A linear actuator's gearbox is closed by this part, which also pins the whole unit to the machine. Datum: screw axis, with z = 0 at the housing joint, rear negative; mm.

- Machine side: a 10 mm pin along x at z −35.5, and a tongue 6 thick that reaches 14 past it. Load 1,000 N both ways, 3 kN in a jam.
- Housing rim: x −56.5 to 24.8, 40 high, with a gasket standing 0.5 proud.
- M3 tapped posts, 6.4 across, end at z −7: (14.7, ±13.5), (−13.8, 13.8), (−43.3, ±11.8). Their M3 x 12 screws have a sealing ring under the head.
- Gear pins 3 mm, to be steadied: (−24.44, 5.36) to z −12.5 and (−18.15, −6.25) to z −16. Their thrust washers end at z −8 and −12.35.
- On the axis turn a 31.4 gear to z −11.8, and a 10 mm hexagon nut and shaft to z −17.5.
- Two guard pegs at (18.5, ±7.5) need a stop at z −12.35.
- IP65, opened for service, 20,000 a year.

The fork could be a separate machined piece, but casting it with the cover saves a joint in the load path. Aluminium A380 is die cast, then faced, drilled and reamed.

The fork is 26.5 mm across at its root. Its slot is 6.2 wide at the bottom and opens to 7.0 at the tip, so the die can draw. A side core forms the pin hole undersize, and drilling brings it to 10.1. At the hole the two prongs leave about 170 mm², so a 3 kN jam gives 18 MPa.

From inside, the prongs are cored to z −27.5, which avoids thick lumps of metal. A web of 2.5 mm remains between the nut's room and the slot.

The inner floor lies at z −12.35, where it stops the second gear's washer and the guard's pegs. A boss brings it forward to z −8 for the first gear. Pin holes of 3.03 slip over the gear pins and locate the cover.

CAD program (build123d, mm):

```python
"""Rear cover."""

from math import acos, atan2, cos, degrees, dist, radians, sin, tan
from build123d import *

OUT_DRAFT = 1.2
IN_DRAFT = 2.5
FACE_STOCK = 0.3
TUBE_R = 14.5
TUBE_SIDE = 22
TUBE_FLANK = 7
M3_CLEAR = 3.4
MOTOR_X, BOX_R, BOX_CORNER = -36.5, 20, 3.5
SOCKET_WALL = 2.8
BOX_SIDE = TUBE_SIDE + SOCKET_WALL
POST_D = 6.4
POST_Z = -7
POSTS = [Location((x, y), way) for x, y, way in ((14.7, 13.5, 45), (14.7, -13.5, -45), (-13.8, 13.8, 90), (-43.3, 11.8, 120), (-43.3, -11.8, -120))]
POST_HOLES = [(post.position.X, post.position.Y) for post in POSTS]
BACK_Z, STEP_Z, STEP_X = -15.7, -13.7, -36
REAR_FORK_D, REAR_TIP_Z, REAR_PIN_Z, PIN_SINK_D = 26.5, -46.5, -35.5, 13.4
WALL, LEDGE_D = 2.7, POST_D + 0.4
REAR_SLOT_Z, NUT_ROOM_Z, PRONG_ROOM_Z = -21, -18.5, -27.5
PIN_HOLE, SLOT_W = 10.1, 6.2  # the fork takes an ISO 2341 pin of 10, and a tongue of 6 that reaches 14 past the pin's axis
MODULE = 0.6
PINION_N, WHEEL_N, OUTPUT_N = 13, 31, 51
COMPOUND_W = 9
GEAR_Z = (1.75, -2.6)
AXLE_L = 20
AXLE_Z = (7.5, 4)
AXLE_SLIP = 3.03
SHIM_T, END_PLAY = 0.5, 0.25
THRUST_Z = [(z + END_PLAY + SHIM_T, z - COMPOUND_W - END_PLAY - SHIM_T) for z in GEAR_Z]
FIRST_CENTRES, LAST_CENTRES = MODULE * (PINION_N + WHEEL_N) / 2, MODULE * (PINION_N + OUTPUT_N) / 2
AXLE_ANGLE = 199


def polar(r, angle, about=(0, 0)):
    return about[0] + r * cos(radians(angle)), about[1] + r * sin(radians(angle))


def bearing_of(start, end):
    return degrees(atan2(end[1] - start[1], end[0] - start[0]))


MOTOR_AT, SECOND_AXLE = (MOTOR_X, 0), polar(LAST_CENTRES, AXLE_ANGLE)
FIRST_AXLE = polar(FIRST_CENTRES, bearing_of(MOTOR_AT, SECOND_AXLE) + degrees(acos(dist(MOTOR_AT, SECOND_AXLE) / 2 / FIRST_CENTRES)), MOTOR_AT)
AXLES = [FIRST_AXLE, SECOND_AXLE]


def flank_y(grow, x):
    return (TUBE_R + grow) / cos(radians(TUBE_FLANK)) - x * tan(radians(TUBE_FLANK))


def box_outline(inset=0, corner=None):
    """The gearbox: round about the motor, with 45 degree corners at the other end."""
    r, side = BOX_R - inset, BOX_SIDE - inset
    knee = flank_y(SOCKET_WALL - BOX_CORNER, BOX_SIDE - BOX_CORNER) + (BOX_CORNER - inset) * tan(radians(22.5))
    shoulder = side - r + knee
    with BuildSketch() as outline:
        with BuildLine():
            ThreePointArc((MOTOR_X, r), (MOTOR_X - r, 0), (MOTOR_X, -r))
            Polyline((MOTOR_X, -r), (shoulder, -r), (side, -knee), (side, knee), (shoulder, r), (MOTOR_X, r))
        make_face()
        fillet(outline.vertices().filter_by_position(Axis.X, 0, BOX_SIDE + 1), corner or BOX_CORNER - inset)
    return outline.sketch


def discs(d, *places):
    with BuildSketch() as outline:
        with Locations(*places or [(0, 0)]):
            Circle(d / 2)
    return outline.sketch


def oblong(x0, x1, width, corner):
    with BuildSketch() as outline:
        with Locations(((x0 + x1) / 2, 0)):
            RectangleRounded(x1 - x0, width, corner)
    return outline.sketch


def webs(width, reach, places):
    """Round-ended strips that run from the cover screws toward the wall."""
    with BuildSketch() as outline:
        with Locations(*places):
            SlotCenterPoint((reach / 2, 0), (0, 0), width)
    return outline.sketch


def prism(outline, start, end, draft=0, edge=0, mode=Mode.ADD):
    """Extrudes an outline from one z to another; it narrows by the draft, and its far edge may be rounded."""
    with BuildPart() as body:
        extrude(outline, abs(end - start), taper=draft)
        if edge:
            fillet(body.edges().group_by(Axis.Z)[-1], edge)
        if end < start:
            mirror(about=Plane.XY, mode=Mode.REPLACE)
    return add(Pos(Z=start) * body.part, mode=mode)


def pin_core():
    """The slide's pin that cores the rear fork's hole."""
    with BuildPart() as core:
        extrude(Plane.YZ.offset(2 * BOX_R) * discs(PIN_HOLE + 0.4, (0, REAR_PIN_Z)), -2 * BOX_R - REAR_FORK_D / 2 - 1, taper=1.1)
    return core.part


def cover_casting():
    floor = THRUST_Z[1][1]
    with BuildPart() as room:
        prism(box_outline(WALL, 2), FACE_STOCK, floor, IN_DRAFT, 0.8)
        prism(oblong(MOTOR_X - 2 * BOX_R, STEP_X + WALL, 3 * BOX_R, 1), floor, STEP_Z + WALL, 10, mode=Mode.SUBTRACT)
        prism(discs(7, FIRST_AXLE), floor, THRUST_Z[0][1], 3, 0.3, mode=Mode.SUBTRACT)
        prism(webs(LEDGE_D, 5, POSTS), floor, POST_Z + FACE_STOCK, 3, mode=Mode.SUBTRACT)
        prism(discs(REAR_FORK_D - 6), floor, PRONG_ROOM_Z, 2.5, 1)
        prism(oblong(-5.6, 5.6, REAR_FORK_D, 1), PRONG_ROOM_Z, NUT_ROOM_Z, 3, 1.5, mode=Mode.SUBTRACT)
    with BuildPart() as casting:
        prism(box_outline(), FACE_STOCK, BACK_Z, OUT_DRAFT, 0.4)
        prism(oblong(MOTOR_X - 2 * BOX_R, STEP_X, 3 * BOX_R, 1), BACK_Z, STEP_Z, 5, mode=Mode.SUBTRACT)
        prism(webs(POST_D + 0.2, 10, POSTS[:2]), BACK_Z, STEP_Z, 7, mode=Mode.SUBTRACT)
        prism(discs(REAR_FORK_D), BACK_Z, REAR_TIP_Z, 0.9, 0.4)
        fillet(casting.faces().filter_by(Plane.XY).sort_by(Axis.Z)[1].inner_wires()[0].edges(), 1)
        prism(discs(POST_D + 0.2, POST_HOLES[2]), BACK_Z, STEP_Z, 7, mode=Mode.SUBTRACT)
        prism(discs(7, SECOND_AXLE), BACK_Z, AXLE_Z[1] - AXLE_L - 3, 3, 1)
        with BuildSketch(Plane.XZ) as slot:
            Polygon((-SLOT_W / 2 - 0.4, REAR_TIP_Z), (SLOT_W / 2 + 0.4, REAR_TIP_Z), (SLOT_W / 2, REAR_SLOT_Z), (-SLOT_W / 2, REAR_SLOT_Z), align=None)
            fillet(slot.vertices().group_by(Axis.Y)[-1], 0.6)
        extrude(amount=BOX_R, both=True, mode=Mode.SUBTRACT)
        add([room.part, pin_core()], mode=Mode.SUBTRACT)
    return casting.part


with BuildPart() as cover:
    add(cover_casting())
    split(bisect_by=Plane.XY, keep=Keep.BOTTOM)
    prism(discs(LEDGE_D, *POST_HOLES), 0, POST_Z, mode=Mode.SUBTRACT)
    prism(discs(M3_CLEAR, *POST_HOLES), POST_Z, STEP_Z, mode=Mode.SUBTRACT)
    for axle, z in zip(AXLES, AXLE_Z):
        prism(discs(AXLE_SLIP, axle), 0, z - AXLE_L - 0.4, mode=Mode.SUBTRACT)
    with Locations([Location((side * REAR_FORK_D / 2, 0, REAR_PIN_Z), (0, side * 90, 0)) for side in (1, -1)]):
        CounterSinkHole(PIN_HOLE / 2, PIN_SINK_D / 2, REAR_FORK_D / 2, 90)

result = cover.part
```
